This is the hinge end of a drone's folding leg. Datum: the pivot, which runs along y; the leg hangs toward -z and its foot is at z -215.

- The bracket's tongue is 5 thick and holds a bush 5.2 long with a 3.2 bore. An M3 x 14 screw comes in from +y.
- A bracket wall at x 6 stops the leg upright; above is a roof at z 6.3. The leg folds 77° the other way.
- A lock sleeve comes up from below and presses on the tongue at z -9. Its M12 x 1 thread is 14.5 long; under that it has an 11 mm bore down to z -27.5 when locked. An O-ring 8 x 1.8 on the leg tube lies in this bore, between the fork's end and the floor, and its drag keeps the sleeve from shaking loose.
- When the leg is folded, the sleeve presses on a second face of the tongue, also 9 from the pivot. The corner between the two faces reaches 11.5 from the pivot, and the fork's slot must clear it as the leg swings.
- The leg tube is 8 across.

A rough landing puts 66 N along the leg and 10 N sideways at the foot, in any direction. Mud and rain. 400 a year.

Socket, thread and head share one axis, so the fork is turned from 7075 bar; slot, flats and pivot are milled after.

The slot is 5.2 wide, the bush's length. The screw therefore clamps the cheeks on the bush, and the 5 mm tongue stays free. One cheek is tapped M3, the other has a clear hole and a spot-face. The cheeks are 12 wide with round tops of 6, so they turn under the roof and a flat side meets the wall.

The M12 x 1 thread runs from z -10.5 to -21.5. Below it a 10.5 neck passes into the sleeve's bore and ends at z -25.5, 2 mm short of its floor. The tube is bonded 12 deep in an 8.1 socket.

The weakest place is the thread relief, where the slot leaves two segments. Even if the sleeve carried nothing, 10 N x 205 mm over 34 mm³ give 60 MPa, and the 66 N add 2, far below what 7075 bears.

The part in CadQuery (millimetres):

```python
"""Leg fork."""

import cadquery as cq

ROOT_T = 3.7
WASHER_T = 0.5
DISC_GAP = 0.5
BUSH_L = ROOT_T + 2 * WASHER_T + DISC_GAP
FORK_D, FORK_R, FORK_SHOULDER, FORK_SLOT, FORK_FLOOR, FORK_SEAT = 16, 6, 8.5, BUSH_L, 12, 7.2
FORK_THREAD = 12
FORK_RELIEF = 2
FORK_THREAD_END = 21.5
FORK_NECK = 10.5
FORK_END = 25.5
LEG_SOCKET_D = 8.1
LEG_SOCKET_L = 12
CLEAR = {2: 2.3, 2.2: 2.5, 2.5: 2.8, 2.9: 3.2, 3: 3.3}  # holes for screws

LEG_TOP = FORK_END - LEG_SOCKET_L

r, neck, socket = FORK_THREAD / 2, FORK_NECK / 2, LEG_SOCKET_D / 2

stem = (
    cq.Workplane("XZ")
    .polyline([
        (0, -FORK_SHOULDER),
        (neck, -FORK_SHOULDER),
        (neck, -FORK_SHOULDER - FORK_RELIEF),
        (r, -FORK_SHOULDER - FORK_RELIEF),
        (r, r - neck - FORK_THREAD_END),
        (neck, -FORK_THREAD_END),
        (neck, -FORK_END),
        (socket, -FORK_END),
        (socket, -LEG_TOP),
        (0, -LEG_TOP),
    ])
    .close()
    .revolve(360, (0, 0, 0), (0, 1, 0))
)

head = (
    cq.Workplane("XZ")
    .moveTo(-FORK_R, -FORK_SHOULDER)
    .lineTo(FORK_R, -FORK_SHOULDER)
    .lineTo(FORK_R, 0)
    .threePointArc((0, FORK_R), (-FORK_R, 0))
    .close()
    .extrude(FORK_D, both=True)
    .intersect(
        cq.Workplane("XY")
        .workplane(offset=-FORK_D)
        .circle(FORK_D / 2)
        .extrude(2 * FORK_D)
    )
)

slot = (
    cq.Workplane("XY")
    .workplane(offset=-FORK_FLOOR)
    .rect(FORK_D, FORK_SLOT)
    .extrude(FORK_FLOOR + FORK_D)
)

result = (
    head.union(stem)
    .cut(slot)
    .cut(cq.Workplane("XZ").circle(3 / 2).extrude(FORK_D))
    .cut(cq.Workplane("XZ").circle(CLEAR[3] / 2).extrude(-FORK_D))
    .cut(cq.Workplane("XZ", origin=(0, FORK_SEAT, 0)).circle(6 / 2).extrude(-2))
)
```
